Seal wanted between a small cast lid and its pad on a motor, against coolant splash to IP67. All sizes are from the centre of the joint.

- Both faces are milled flat, 40 x 24 mm; the joint closes to a 0.4 mm gap.
- The opening in the pad is 20 x 16 mm with 3 mm corners, its long side along the 40 mm.
- Four M3 screws pass at 33 x 17.4 mm, into blind threads.
- The pad also has two blind pockets, about 5 x 11 mm, 15 mm to either side of the centre.
- The lid is hollow underneath; the hollow's mouth is about 22.5 x 16 mm, centred, its long side along the 40 mm.
- Quantity: 12,000 a year.

A flat ring cut from 0.5 mm nitrile sheet is enough: the 0.4 mm gap squeezes it by 20 %, and nitrile stands up to coolant and oil.

The screws' threads are blind, so water at a screw goes nowhere and the seal only has to run round the opening. Full holes would leave about 1.6 mm of rubber between each screw and the long edge, which tears easily. I cut the four corners away round the screws instead.

What remains is a band 4 mm wide along the long sides. At the ends the rubber is wider, but over the two pockets and under the lid's hollow nothing squeezes it. What seals there is a strip about 1.25 mm wide between hollow and pocket, and one of about 1.6 mm between pocket and cut corner. Squeezed by 20 %, nitrile presses with more than 0.5 MPa, against 0.01 MPa under 1 m of water, so the narrow strips still seal, but they leave little room for a nick or a scratch. The gasket is 39.6 mm long, slightly short of the pad. One steel-rule die cuts outline and opening in a stroke.

CAD program (build123d, mm):

```python
"""Lid gasket."""

from build123d import *

LEAD_POCKET = (20, 16, 3)  # across, along, corner radius
GASKET_T = 0.5
LID_W = 40
LID_L = 24
LID_CORNER = 1.5
LID_SCREWS = (33, 17.4)


def corners(across, along):
    return [(sx * across / 2, sy * along / 2) for sx, sy in ((-1, -1), (1, -1), (1, 1), (-1, 1))]


with BuildPart() as gasket:
    with BuildSketch():
        RectangleRounded(LID_W - 0.4, LID_L, LID_CORNER)
        RectangleRounded(*LEAD_POCKET, mode=Mode.SUBTRACT)
        with Locations(*corners(LID_SCREWS[0] + 4.8, LID_SCREWS[1] + 4.8)):
            RectangleRounded(8, 8, 1.5, mode=Mode.SUBTRACT)  # open round the screws
    extrude(amount=GASKET_T)

result = gasket.part
```
